A motor controller rides on the side of each arm of a farm drone, 112 to 286 mm from the rotor's axis, in a downwash of about 9 m/s. Its housing must keep the board dry under a hose (IP66) and shed about 80 W in loaded hover.

The board is 162 × 78 × 2 mm, with M3 screws at 108 × 44 mm. Its corners are notched to clear the housing's own screws, 13 × 7 mm at the end nearer the rotor and 7 × 7 mm at the other, where a slot, 7.5 × 5 mm, also passes the light's lead. Parts stand up to 20 mm high on the side facing the arm; only the supply socket, 30 × 15 mm, stands 30 mm high and goes out through the seat. Its other side cools through a soft pad, 88 × 74 mm, to be squeezed from 1.5 to 1.2 mm; wire ends stand out on that side too.

The housing closes against a flat gasketed seat with M4 screw holes at 154 × 76 mm. At the end nearer the rotor a motor plug, 40 × 18 mm, leaves through the wall beside the seat. At the other end a light strip lies on the outside and needs a lead in. 8,000 a year.

Heat and sealing point the same way: one aluminium shell, open toward its seat, that is also the heat sink. A380 is die-cast, because 8,000 finned shells a year leave little room for machining. Only the threads are cut.

The shell is 174 × 88 mm with 2.5 mm walls and a 3 mm floor. On its back stand 25 fins, 12 mm high at 6 mm pitch, with 2° of draft. They run across the arm, upright in flight, so the downwash flows along them. Their area is about 0.05 m². At 40 W/m²K, 80 W warms them some 40 K above the air, still to be tested.

Four pads on the floor, 1.2 mm high, carry the board's screws and so set the thermal pad's squeeze. Posts among the fins give those M3 threads their depth. Shallow recesses clear the wire ends. Corner columns take the M4 screws, a notch in the end wall fits the motor plug, and a small port lets the light's lead in. Glue seals both: round the plug in its notch, and under the light strip, which covers the port.

The model, in FreeCAD:

```python
"""Controller housing. The origin is where the rotor's axis meets the arm's; x runs outward along the arm, y from the arm toward the fins, z along the rotor's axis."""

import math
import FreeCAD as App
import Part
from FreeCAD import Vector

SIDES = (-1, 1)
ESC_X, ESC_HALF, ESC_Y, ESC_WALL = (-286, -112), 44, (48, 73, 76, 88), 2.5  # y: rim, floor, back, fin tips
ESC_FINS, ESC_FIN_PITCH = 25, 6
ESC_SCREWS = [(x, z) for x in (-280, -126) for z in (-38, 38)]
ESC_POSTS = [(x, z) for x in (-256, -202, -148) for z in (-22, 22)]
ESC_CENTRE = -202
ESC_PAD = 1.2
ESC_PORT = -261
PLUG_Y, PLUG_HALF, LIGHT_PORT = (48, 66), 20, (-276, -12)  # ways into the housing
NORTH = Vector(0, 1, 0)


def rect(y, x0, x1, z0, z1, r=0):
    """A closed rectangle at height y, its corners rounded by r."""
    def p(x, z):
        return Vector(x, y, z)

    if not r:
        return Part.makePolygon([p(x0, z0), p(x1, z0), p(x1, z1), p(x0, z1), p(x0, z0)])
    k = r * (1 - math.sqrt(0.5))
    edges = [
        Part.LineSegment(p(x0 + r, z0), p(x1 - r, z0)),
        Part.Arc(p(x1 - r, z0), p(x1 - k, z0 + k), p(x1, z0 + r)),
        Part.LineSegment(p(x1, z0 + r), p(x1, z1 - r)),
        Part.Arc(p(x1, z1 - r), p(x1 - k, z1 - k), p(x1 - r, z1)),
        Part.LineSegment(p(x1 - r, z1), p(x0 + r, z1)),
        Part.Arc(p(x0 + r, z1), p(x0 + k, z1 - k), p(x0, z1 - r)),
        Part.LineSegment(p(x0, z1 - r), p(x0, z0 + r)),
        Part.Arc(p(x0, z0 + r), p(x0 + k, z0 + k), p(x0 + r, z0)),
    ]
    return Part.Wire([e.toShape() for e in edges])


def block(a, b, x0, x1, z0, z1, r, draft):
    """A rectangular block from y = a to y = b, narrowing by draft."""
    c = abs(b - a) * math.tan(math.radians(draft))
    far = rect(b, x0 + c, x1 - c, z0 + c, z1 - c, r - c if r else 0)
    return Part.makeLoft([rect(a, x0, x1, z0, z1, r), far], True, True)


def post(a, b, d, x, z, draft):
    """A round post from y = a up to y = b, narrowing by draft."""
    c = (b - a) * math.tan(math.radians(draft))
    return Part.makeCone(d / 2, d / 2 - c, b - a, Vector(x, a, z), NORTH)


PITCH = {3: 0.5, 4: 0.7, 5: 0.8, 6: 1, 8: 1.25, 10: 1.5, 25: 1.5}


def tapped(at, size, length):
    """A tapped hole toward +y, with the drill's point."""
    r = round((size - PITCH[size]) * 20) / 20 / 2
    depth = length + 3 * PITCH[size]
    thread = Part.makeCylinder(size / 2, length + 1, at - NORTH, NORTH)
    drill = Part.makeCylinder(r, depth, at, NORTH)
    point = Part.makeCone(r, 0, 0.6 * r, at + NORTH * depth, NORTH)
    return thread.multiFuse([drill, point]).removeSplitter()


ESC_BOARD_SCREWS = [p for p in ESC_POSTS if p[0] != ESC_CENTRE]
ESC_HOLES = [
    *(tapped(Vector(x, ESC_Y[0], z), 4, 10) for x, z in ESC_SCREWS),
    *(tapped(Vector(x, ESC_Y[1] - ESC_PAD, z), 3, 8) for x, z in ESC_BOARD_SCREWS),
]


def controller_room():
    hollow = block(ESC_Y[0], ESC_Y[1], ESC_X[0] + ESC_WALL, ESC_X[1] - ESC_WALL, ESC_WALL - ESC_HALF, ESC_HALF - ESC_WALL, 4, 2)
    corners = []
    for x, z in ESC_SCREWS:
        z0, z1 = sorted((math.copysign(abs(z) - 4.5, z), math.copysign(ESC_HALF + 4, z)))
        corners.append(block(ESC_Y[1], ESC_Y[0], x - 4.5 - 4 * (x < ESC_CENTRE), x + 4.5, z0, z1, 4, 1.2))
    return hollow.cut(corners).removeSplitter()


def plug_notch():
    return block(ESC_Y[0], PLUG_Y[1], ESC_X[1] - 8, ESC_X[1] + 4, -PLUG_HALF - 0.7, PLUG_HALF + 0.7, 0, 2)


def make_controller_housing():
    rim, floor, back, tips = ESC_Y
    first = ESC_X[1] - 9 - (ESC_FINS - 1) * ESC_FIN_PITCH
    housing = block(rim, back, *ESC_X, -ESC_HALF, ESC_HALF, 6, 2)
    fins = [block(back, tips, x - 1.3, x + 1.3, 2 - ESC_HALF, ESC_HALF - 2, 0, 2) for x in (first + k * ESC_FIN_PITCH for k in range(ESC_FINS))]
    housing = housing.multiFuse(fins).removeSplitter()

    for s in SIDES:
        corner = [(tips - 7, s * ESC_HALF), (tips + 1, s * ESC_HALF), (tips + 1, s * (ESC_HALF - 9)), (tips - 7, s * ESC_HALF)]
        profile = Part.Face(Part.makePolygon([Vector(ESC_X[0], y, z) for y, z in corner]))
        housing = housing.cut(profile.extrude(Vector(ESC_X[1] - ESC_X[0], 0, 0)))

    housing = housing.multiFuse([post(back, tips, 8, x, z, 2) for x, z in ESC_POSTS]).removeSplitter()
    housing = housing.cut(controller_room())
    pads = [Part.makeCylinder(3.5, ESC_PAD, Vector(x, floor - ESC_PAD, z), NORTH) for x, z in ESC_BOARD_SCREWS]
    housing = housing.multiFuse(pads).removeSplitter()

    # room for the solder joints
    joints = [block(floor, floor + 1.2, ESC_PORT - 14, ESC_PORT + 14, -5, 5, 4, 5)]
    joints += [post(floor, floor + 1.2, 10, ESC_CENTRE + u, z, 5) for u, z in PHASE_LEADS]
    housing = housing.cut(joints)

    x, z = LIGHT_PORT
    housing = housing.cut(block(floor, back, x - 5.5 / 2, x + 5.5 / 2, z - 4, z + 4, 2, 3))
    housing = housing.cut(plug_notch())
    return housing.cut(ESC_HOLES).removeSplitter()


PHASE_LEADS = [(x, -2) for x in (-23, 7, 37)]

result = make_controller_housing()
Part.show(result)
```
